We need 1,000 hand grips a year for the lever of a bench shear, a plain 18 mm round steel bar, painted, that ends 516 mm from its pivot. The hand pushes sideways with up to about 210 N, centred 469 mm from the pivot, while the lever swings from 18 degrees left of upright to 45 degrees right, a hundred times a day for ten years. Hands are often oily from the slideways, the grip must neither turn nor creep on the bar, and a shelf may hang 600 mm above the pivot, with knuckles to fit beneath it.

Oil on the hands points to NBR, which withstands it. The grip is moulded round a core that draws out along the bar.

The bore is 17.6 mm on an 18 mm bar, so the rubber is stretched by 0.4 / 17.6 = 2.3%. That squeeze alone does not surely stop the grip from creeping. With a modulus of about 4 MPa the rubber presses on the bar with some 0.034 MPa, or 190 N over 5,600 mm². With the lever 45 degrees right, a level push of 210 N pulls the grip outward with 210 × sin 45° = 148 N and presses it on the bar with as much. Friction on 190 + 148 = 338 N is about 169 N dry (at 0.5), but only 68 N once oil gets in (at 0.2). So the grip is also glued to the clean, painted bar over the whole bore, with an oil-resistant nitrile-rubber adhesive, and held home until it sets; the glue then carries only 148 / 5,600 = 0.03 MPa. The bore is 99 mm deep and closed by a 5 mm end that covers the bar's cut edge. That makes the grip 104 mm long, with its middle at the required 469 mm.

The body is 30 mm across, which gives the palm two-thirds more width than the bare bar. As the lever tilts, the hand tends to slide along it. A 45 mm flange stops it toward the pivot, and the last 17 mm widen to 33 mm to stop it running off the end.

Four shallow flats with slanting grooves, and lengthwise flutes between them, give an oily hand some hold. They are at most 1.1 mm deep in a wall of about 6 mm.

The part in build123d (millimetres):

```python
"""Grip. z = 0 is the flange's end, 417 mm from the lever's pivot; z runs outward along the bar."""

from build123d import *

GRIP_L, GRIP_D, GRIP_END_D, GRIP_END_L, GRIP_FLANGE, GRIP_FLANGE_T, GRIP_CAP, GRIP_BORE = 104, 30, 33, 17, 45, 3.5, 5, 17.6
PANEL_FROM, PANEL_L, PANEL_DEEP, HATCH, FLUTE_R, FLUTES = 8, 77, 0.8, 2.5, 0.5, (-18, 0, 18)
GRIP_RINGS = (PANEL_FROM - 1.5, PANEL_FROM + PANEL_L + 2)


def across(x, y=0, z=0):
    """A plane that faces +x; its x and y are the part's y and z."""
    return Plane((x, y, z), (0, 1, 0), (1, 0, 0))


def grip_body():
    r = GRIP_D / 2
    with BuildPart() as grip:
        with BuildSketch(Plane.XZ) as half:
            Polygon((0, 0), (GRIP_FLANGE / 2, 0), (GRIP_FLANGE / 2, GRIP_FLANGE_T), (r, GRIP_FLANGE_T), (r, GRIP_L - GRIP_END_L), (GRIP_END_D / 2, GRIP_L), (0, GRIP_L), align=None)
            fillet([v for v in half.vertices() if v.X > r or 0 < v.Y < PANEL_FROM], 1.5)
            with Locations([(r, z) for z in GRIP_RINGS]):
                Circle(FLUTE_R, mode=Mode.SUBTRACT)
        revolve(axis=Axis.Z)
        with BuildSketch(Plane.XY.offset(PANEL_FROM)):  # four flat panels, with two ribs between each pair
            with PolarLocations(r, 4, 45):
                Rectangle(2 * PANEL_DEEP, r)
            for angle in FLUTES:
                with PolarLocations(r, 4, angle):
                    Circle(FLUTE_R)
        extrude(amount=PANEL_L, mode=Mode.SUBTRACT)
        with BuildSketch(*[Plane(Rot(0, 0, a) * across(r - PANEL_DEEP - 0.3, 0, PANEL_FROM + PANEL_L / 2).location) for a in range(45, 360, 90)]):
            with GridLocations(0, HATCH, 1, int(PANEL_L / HATCH) - 2):  # the panels' slanted tread
                Rectangle(10, 0.9, rotation=-35)
        extrude(amount=1, mode=Mode.SUBTRACT)
    return grip.part


with BuildPart() as grip:
    add(grip_body())
    Hole(GRIP_BORE / 2, GRIP_L - GRIP_CAP)  # stretched over the 18 mm bar and glued to it all along

result = grip.part
```
